Below a robot's neck a loop of corrugated conduit lies round a turning post. Two clips keep it there, one on each side. Twenty are needed a year.

Heights are from the conduit's centre line, radii from the post's axis.
- The post is 36 mm across. It has an M3 thread for each clip, 13 mm below the centre line, pointing outward.
- The conduit is 10 mm across. Its centre runs at radius 23 mm, so it touches the post.
- It must neither climb nor slip down as the neck leans and tugs lightly at the cable inside.
- A flange lies 20 mm below, a cross shaft begins 13 mm above, and the neck's walls pass at 38 mm.
- The clip has to go on after the conduit is wound, from outside.

The post already supports the conduit's inner side, so the clip only has to reach over the rest. I make it a hook on a tab: it is pushed on from outside and held by one M3 screw.

The hook is 1.2 mm thick and bored to 9.92 mm, so it grips the 10 mm conduit lightly. It stays open toward the post. The tab is curved to the post's 18 mm radius and fits closely, so one screw is enough to keep it from twisting. A shallow 6.5 mm spot face gives the screw head a flat seat round the 3.2 mm hole.

The clip spans 18° of the circle, about 9 mm at its outside. It reaches 29.2 mm from the axis and from 17 mm below the centre line to 6.2 mm above.

Twenty a year don't pay for a mould, so it is printed in ABS. It lies on its side on the bed: the hook then bends along the layers and doesn't peel them apart.

The part in CadQuery (millimetres):

```python
"""Wrap clip. It hooks over the conduit; its tab lies on the post, toward +x. The post's axis is z, and the conduit's centre line lies at z = 189."""

import cadquery as cq

POST_D = 36
WRAP_Z = 189
WRAP_R = 23
WRAP_D = 10
CLIP_Z = 176
CLIP_T = 1.2

TAB_T = CLIP_T + 0.3
TAB_H = WRAP_Z - CLIP_Z + 1

profile = (
    cq.Sketch()
    .push([(WRAP_R, WRAP_Z)])
    .circle(WRAP_D / 2 + CLIP_T)
    .reset()
    .push([(POST_D / 2 + TAB_T / 2, CLIP_Z - 4 + TAB_H / 2)])
    .rect(TAB_T, TAB_H)
    .reset()
    .push([(WRAP_R, WRAP_Z)])
    .circle((WRAP_D - 0.08) / 2, mode="s")
    .reset()
    .polygon(
        [
            (0, CLIP_Z),
            (POST_D / 2, CLIP_Z),
            (POST_D / 2, WRAP_Z - 3),
            (WRAP_R, WRAP_Z),
            (POST_D / 2, WRAP_Z + 8),
            (0, WRAP_Z + 8),
            (0, CLIP_Z),
        ],
        mode="s",
    )
    .clean()
)

clip = (
    cq.Workplane("XZ")
    .transformed(rotate=(0, -9, 0))
    .placeSketch(profile)
    .revolve(18, (0, 0, 0), (0, 1, 0))
)

# screw hole through the tab, with a flat seat for the head
seat = cq.Workplane("YZ", origin=(POST_D / 2 + CLIP_T, 0, CLIP_Z)).circle(6.5 / 2).extrude(1)
hole = cq.Workplane("YZ", origin=(0, 0, CLIP_Z)).circle(3.2 / 2).extrude(POST_D)

result = clip.cut(seat).cut(hole)
```
